- Earth contact that stands in a CEE 7/5 socket well and enters the plug before the power pins touch.
- Datum: top face of the earth bar, z up.
- Plug side: 4.8 mm diameter, standing 14 mm above the well floor, which is at z 6.
- The pin passes a 5.2 mm hole in a plastic sleeve and floor, from z 1 to z 6.
- Earth bar: 0.6 mm brass with a 3.1 mm hole. Below it is a cup with a 5.2 mm bore, 4.6 mm deep.
- Loads: 100 N straight down; 50 N sideways at z 18; the pull of a plug leaving.
- Lasting bright contact surface, indoors.
- 600,000 a year.

At 600,000 a year, turning would waste metal and time, so the pin is cold-headed from brass C260 wire, tumbled, nickel-plated and riveted to its bar.

- The shank is 4.8 mm thick and ends at z 20, with a 2 mm nose radius to lead into the plug.
- A collar, 7 mm across and 1 mm thick, fills the gap between bar and sleeve. Pushed, it bears on the bar; pulled, it bears on the sleeve, so the rivet is spared. At 1.46 times the shank it can be upset without splitting.
- The 3 mm tail passes the bar and is set to a head 4.6 mm across and 0.8 mm high, which fits inside the cup.

Sideways, 50 N acts 17 mm above the collar, which alone holds the pin until it has leaned through the 0.2 mm of play in its hole. That is 850 N·mm on a section modulus of 10.9 mm³, or 78 MPa: low for headed brass.

The part in OpenSCAD (millimetres):

```openscad
// Earth pin. Stands on the earth bar; before riveting its tail holds the metal of the head.

$fn = 96;

WALL = 2;
PIN_D = 4.8;
NOSE_R = 2;
EARTH_PROUD = 14;
SLEEVE = 3;
BAR_T = 0.6;
COLLAR_D = 7;
COLLAR_T = 1;
RIVET_D = 3;
RIVET_HEAD = [4.6, 0.8];  // diameter, thickness

riveted = true;

pin_l = COLLAR_T + SLEEVE + WALL + EARTH_PROUD;
tail = BAR_T + (riveted ? 0 : RIVET_HEAD[1] * pow(RIVET_HEAD[0] / RIVET_D, 2));

// half section of the pin with its rounded nose
module pin_profile() {
    polygon(concat(
        [[0, 0], [PIN_D / 2, 0]],
        [for (a = [0 : 360 / $fn : 90])
            [PIN_D / 2 - NOSE_R + NOSE_R * cos(a), pin_l - NOSE_R + NOSE_R * sin(a)]],
        [[0, pin_l]]
    ));
}

rotate_extrude() {
    pin_profile();

    // collar and rivet
    square([COLLAR_D / 2, COLLAR_T]);
    translate([0, -tail])
        square([RIVET_D / 2, tail]);
    if (riveted)
        translate([0, -BAR_T - RIVET_HEAD[1]])
            square([RIVET_HEAD[0] / 2, RIVET_HEAD[1]]);
}
```
